A drone's rotor booms hang under its wings, each from two hand screws. Design the piece that joins boom and screw; all four places take the same one. We need 600 a year.

- The boom is an aluminium tube, 30 mm across with a 1 mm wall. Its axis lies 24 mm below the wing's flat underside.
- The tube has a 3.2 mm hole at mid-height on its outboard side, to fix the piece's place.
- From the wing comes an M5 stud that ends 8 mm below the underside, and round it a spigot 8.8 mm across and 1.8 mm long. The stud stands straight above the tube's axis, at the same place along the boom as the 3.2 mm hole.
- Worst loads: 550 N pushing up against the wing, 425 N pulling away from it.
- The tube must not be drilled at top or bottom, where it is stressed most.
- It is used outdoors, in the airstream.

The tube can't take a thread, so the saddle surrounds it and brings the thread up to the wing. I mill it from 6061-T6: the profile and bore are cut from one end, and then only two holes remain.

The bore of 30.2 mm leaves 0.1 mm for adhesive. Over 24 mm of length the bond has about 2,260 mm², so 550 N is a light load. The walls are 2.9 mm at the sides and 3.9 mm below, with 8 mm outer rounds for the airstream. The top narrows to a 20 mm wide flat that bears on the wing.

In that flat, a recess 9 mm across and 2 mm deep takes the spigot. The M5 thread below it holds the stud over 6 mm, and the stud stops 1 mm short of the tube. An M3 thread in the side takes a screw into the tube's hole, which sets position and angle while the adhesive cures.

CAD program (CadQuery, mm):

```python
"""Saddle. The origin is on the boom's axis, and the wing's underside lies at z = 24."""

import cadquery as cq

GLUE = 0.1
WING_Z = 420
HARD_PILOT = (9, 2)
BOOM_Z = 396
BOOM_D = 30
SADDLE_L, SADDLE_D, SADDLE_W, SADDLE_PAD = 24, 36, 20, 19

THUMB_KNOB_THREAD = 5


def symmetric(half):
    return [*half, *((-x, y) for x, y in reversed(half) if x)]


BOOM_BORE = BOOM_D + 2 * GLUE
SADDLE_SCREW = (SADDLE_D / 2, 0, 0)  # on the outboard side, where the tube's bending stress is nil


def saddle_profile():
    top, side = WING_Z - BOOM_Z, SADDLE_D / 2
    points = symmetric([(7, -SADDLE_PAD), (side, -9), (side, 9), (SADDLE_W / 2, top)])
    return (
        cq.Sketch()
        .polygon([*points, points[0]])
        .vertices("not >Y")
        .fillet(8)
        .reset()
        .circle(BOOM_BORE / 2, mode="s")
    )


saddle = (
    cq.Workplane("XZ")
    .placeSketch(saddle_profile())
    .extrude(SADDLE_L / 2, both=True)
    .faces(">Z")
    .workplane(origin=(0, 0, WING_Z - BOOM_Z))
    .cboreHole(THUMB_KNOB_THREAD, HARD_PILOT[0], HARD_PILOT[1], 12)
    .faces(">X")
    .workplane(origin=SADDLE_SCREW)
    .hole(3, 6)
)

result = saddle
```
